The frame of a small diaphragm pump holds motor, head and mounts in line. Datum: the motor axis (X), with x = 0 at the rod's mid-plane and Z toward the head. The motor's face sits at x = 9, with a 13 mm pilot and M3 screws at y = ±12.5; its body is 37.5 mm across. A 40 mm square head sits at z = 27, with M3 screws at (±16, ±16). It clamps a diaphragm whose 1 mm bead lies between radii 16.2 and 17.7, and a 25 mm disc works through the opening by ±2.2 mm. Crank parts sweep 14.2 mm radius and enter from −X, where a snap cover closes the case. Rubber grommets with 6 mm necks and 3 mm grooves sit in the plane y = 18.4, at (x, z) = (−23, ±14) and (36, ±24). Up to 38 N pulses at 75 Hz in work at 1 bar, and about 76 N against a blocked outlet, near 2 bar; the pump weighs 0.3 kg. Yearly need: 3,000.

One moulding keeps the motor's pilot and the head's seat in line without setting up. I choose nylon with 30% glass for stiffness under the pulsing 38 N, and 76 N with the outlet blocked. The mould opens along the motor axis, so the crank room is cored from the open end with 0.6° draft, and a side core forms the head's seat. Most walls are 2.5 mm. The deck under the head is 5 mm thick, to take threaded inserts, with a 0.8 mm groove for the diaphragm's bead. Its opening is 27.4 mm wide, 1.2 mm clear of the disc all round, and has a rounded edge under the rubber. Two long ears run beside the motor to the far mounts, and gussets stiffen them. They start 11 mm off the axis, where the motor's flank has curved away. Each ear ends in an open fork, so a grommet slides in sideways. Two small ledges catch the cover's hooks, and an off-centre peg fixes which way round the head goes.

The model, in FreeCAD:

```python
"""Crankcase."""

import FreeCAD as App
import Part
from FreeCAD import Vector
import math

DRAFT = 1
FINE_DRAFT = 0.6
SIGNS = [(-1, -1), (1, -1), (1, 1), (-1, 1)]
M3_HOLE = 3.4
HEAD = 40
CASE_WALL = 2.5
CASE_END, CASE_FOOT, DECK, DECK_T, MOTOR_FACE = -13.5, -23, 27, 5, 9
MOTOR_PCD = 25
HEAD_SCREWS = [(i * 16, j * 16) for i, j in SIGNS]
KEY = (11.5, -17.3)  # an off-centre peg lets the head go on one way only
EAR_X = 36
TAIL_EAR_X = -23
EAR_T = 3
EAR_END = 4
EAR_NEAR, EAR_FAR = 11, 31
EARS = [(TAIL_EAR_X, -14), (TAIL_EAR_X, 14), (EAR_X, -24), (EAR_X, 24)]
EAR_Y = 18.4
EAR_SLOT = 6
EAR_ROOT = EAR_T + 2 * (EAR_X - CASE_END) * math.tan(math.radians(FINE_DRAFT))
CASE_W = 2 * EAR_Y + EAR_ROOT
CRANK_ROOM = (CASE_WALL - CASE_W / 2, EAR_Y - EAR_T / 2 - 0.2), (CASE_FOOT + CASE_WALL, DECK - DECK_T)  # its mouth, in Y and Z
HOOK_L = 7.5
HOOK_W = 6
CATCH_H = 0.8
BEAD_R = 16.2
RIM_SEAT_R = 18.3
BEAD_GROOVE = 0.8
DISC_R = 12.5
PEG_D = 2


def slope(length, angle=DRAFT):
    return length * math.tan(math.radians(angle))


def ring(outer, bore, z0, z1):
    height = z1 - z0
    return Part.makeCylinder(outer / 2, height, Vector(0, 0, z0)).cut(
        Part.makeCylinder(bore / 2, height, Vector(0, 0, z0)))


def from_parting(across, up, x):
    """A block between these limits in Y and Z, which tapers from the crankcase's open end to x."""
    (y0, y1), (z0, z1) = across, up
    length = abs(x - CASE_END)
    lean = slope(length, FINE_DRAFT)
    # the wedge tapers along its own Y, which is turned to X
    block = Part.makeWedge(z0, 0, y0, y0 + lean, z0 + lean,
                           z1, length, y1, y1 - lean, z1 - lean)
    if x < CASE_END:
        block = block.mirror(Vector(0, 0, 0), Vector(0, 1, 0))
    block.Placement = App.Placement(Vector(CASE_END, 0, 0), App.Rotation(Vector(1, 1, 1), 240))
    return block


def crank_room():
    return from_parting(*CRANK_ROOM, MOTOR_FACE - CASE_WALL)


def deck_opening():
    """Room for the support disc, with a rounded edge under the fold; the case breathes through it toward the motor."""
    r = DISC_R + 1.2
    round_r = 1.5
    corner = Vector(r + 0.2, 0, DECK)
    foot = Vector(r, 0, DECK - DECK_T - 0.5)
    outward = Vector(1, 0, 0)
    down = (foot - corner).normalize()
    half = outward.getAngle(down) / 2
    start = corner + outward * (round_r / math.tan(half))
    middle = corner + (outward + down).normalize() * (round_r / math.sin(half) - round_r)
    end = corner + down * (round_r / math.tan(half))
    outline = Part.makePolygon([
        end, foot, Vector(0, 0, foot.z), Vector(0, 0, DECK + 1),
        Vector(BEAD_R, 0, DECK + 1), Vector(BEAD_R, 0, DECK), start])
    profile = Part.Wire([Part.Arc(start, middle, end).toShape()] + outline.Edges)
    return Part.Face(profile).revolve(Vector(0, 0, 0), Vector(0, 0, 1), 360)


r, mouth, under, over = EAR_SLOT / 2, EAR_SLOT / 2 + slope(5), DECK - DECK_T, DECK + DECK_T
flanks, plate = (-CASE_W / 2, CASE_W / 2), (CASE_W / 2 - EAR_ROOT, CASE_W / 2)

corner = Vector(EAR_X - 5, EAR_Y, -50)
beyond = Part.Face(Part.makePolygon([
    corner + Vector(-45, -45, 0), corner + Vector(10, -45, 0),
    corner + Vector(10, 10, 0), corner + Vector(-45, -45, 0)])).extrude(Vector(0, 0, 100))
blocks = []
for z in CASE_FOOT, under + 1:  # gussets of the long ears
    blocks.append(from_parting(flanks, (z, z + 3), EAR_X).cut(beyond))
for up in (-EAR_FAR, -EAR_NEAR), (EAR_NEAR, EAR_FAR):  # long ears beside the motor
    blocks.append(from_parting(plate, up, EAR_X + EAR_END))
for x, z in EARS[:2]:
    blocks.append(from_parting((EAR_Y - 1.6, EAR_Y + 1.6), (z - 6.5, z + 6.5), x - EAR_END))
for x in -HEAD / 2, HEAD / 2:  # deck
    blocks.append(from_parting(flanks, (under, over), x))
case = from_parting(flanks, (CASE_FOOT, over), MOTOR_FACE)
case = case.multiFuse(blocks).removeSplitter()

width = HEAD + 2
case = case.cut(Part.makeBox(width, width, DECK_T + 1, Vector(-width / 2, -width / 2, DECK)))
case = case.cut(crank_room()).cut(deck_opening()).removeSplitter()
case = case.cut(ring(2 * RIM_SEAT_R, 2 * BEAD_R - 0.2, DECK - BEAD_GROOVE, DECK))
for x, y in HEAD_SCREWS:  # for the inserts
    case = case.cut(Part.makeCylinder(2, DECK_T, Vector(x, y, under)))
case = case.fuse(Part.makeCone(PEG_D / 2, PEG_D / 2 - slope(PEG_D, FINE_DRAFT), PEG_D, Vector(*KEY, DECK)))

# motor pilot and screws
for y, radius in (0, 6.55), (-MOTOR_PCD / 2, M3_HOLE / 2), (MOTOR_PCD / 2, M3_HOLE / 2):
    case = case.cut(Part.makeCylinder(radius, MOTOR_FACE, Vector(0, y, 0), Vector(1, 0, 0)))

for x, z in EARS:  # forks for the grommets
    way = 1 if x > 0 else -1
    y = EAR_Y - EAR_T
    top, bottom = Vector(x, y, z + r), Vector(x, y, z - r)
    arc = Part.Arc(top, Vector(x - way * r, y, z), bottom).toShape()
    sides = Part.makePolygon([
        bottom, Vector(x + 5 * way, y, z - mouth), Vector(x + 5 * way, y, z + mouth), top])
    fork = Part.Face(Part.Wire([arc] + sides.Edges))
    case = case.cut(fork.extrude(Vector(0, 2 * EAR_T, 0)))

for y in flanks:  # catches for the cover
    case = case.fuse(from_parting((y - CATCH_H, y + CATCH_H), (-HOOK_W / 2, HOOK_W / 2), CASE_END + HOOK_L - 0.1))

result = case.removeSplitter()
Part.show(result)
```
